Design the plate that closes the drive bay at the top of a motorised plate tower and ties its two uprights together. From the tower's front face and centre line, the front upright has M4 threads at ±30 mm, 6.35 mm back; the rear one's edge runs from 55.5 to 65 mm back, where an open plate shaft begins, with M4 threads at ±20 mm, 60.2 mm back; side walls 95.25 mm apart each bring one M3 screw, 6.35 mm back and 4 mm above the uprights' ends; and the 8 mm top journal of a 12 mm lead screw, 41 mm back, rises 3 mm above those ends, with a 4 mm hexagon socket, 6 mm deep, for a ball-end key that leans back 12°. A knock on a reader above can part the uprights with about 230 N, surfaces are wiped with 70% ethanol, and 150 are needed a year.

Tying the uprights is light work: 230 N across the section at the front screws, where about 620 mm² is left, is 0.4 MPa. The thickness of 8 mm comes from the wall screws instead, since an M3 thread in the edge then keeps 2.5 mm of metal above and below it.

The plate is 6061-T6, milled to 95.25 × 65 mm, tapped in its edges and anodised. It ends flush with the shaft, so nothing juts over the plates.

Four countersunk M4 screws hold it down. Their heads are 9 mm wide, and the rear pair just fits in front of the back edge; an M5 head of 11.2 mm would break through it.

The 11 mm hole gives the lead screw's end 1.5 mm all round. It also lets the key lean: 11 mm above the socket's floor the key's axis is 11 × tan 12° = 2.3 mm off centre, and half its width adds 2.3 mm, which stays inside the hole's 5.5 mm radius.

CAD program (CadQuery, mm):

```python
"""Top plate."""

import cadquery as cq

INNER = 95.25                               # between the side walls: 3 3/4 inch flat bar
SPINE_T, PANEL_T, TOP_T = 12.7, 9.525, 8
SHAFT_Y, BAY = 136, 142                     # middle of the shaft; partition to rear panel
FRONT_Y = SHAFT_Y - BAY / 2
PARTITION_Y = FRONT_Y - PANEL_T
TOP_FRONT_X = 30
TOP_BACK_X = 20
SCREW_Y = 41
KEY_WAY = 11
SIDES = (-1, 1)
PITCH = 0.5                                 # M3
SUNK_HEAD = 2.24                            # ISO 10642 head over thread diameter

TOP_HOLES = [(s * x, y) for x, y in ((TOP_FRONT_X, SPINE_T / 2), (TOP_BACK_X, PARTITION_Y + PANEL_T / 2)) for s in SIDES]

top = (
    cq.Workplane("XY")
    .box(INNER, FRONT_Y, TOP_T, centered=(True, False, False))
    # Clearance holes for countersunk M4 screws
    .faces(">Z").workplane(origin=(0, 0, TOP_T))
    .pushPoints(TOP_HOLES)
    .cskHole(4.5, SUNK_HEAD * 4, 90)
    # Key hole
    .faces(">Z").workplane(origin=(0, SCREW_Y, TOP_T))
    .hole(KEY_WAY)
)

# The M3 threads in both edges that take the wall screws, each with its deeper tapping hole
for edge in ("<X", ">X"):
    for d, depth in ((3, 8), (3 - PITCH, 8 + 3 * PITCH)):
        top = top.faces(edge).workplane(origin=(0, SPINE_T / 2, TOP_T / 2)).hole(d, depth)

result = top
```
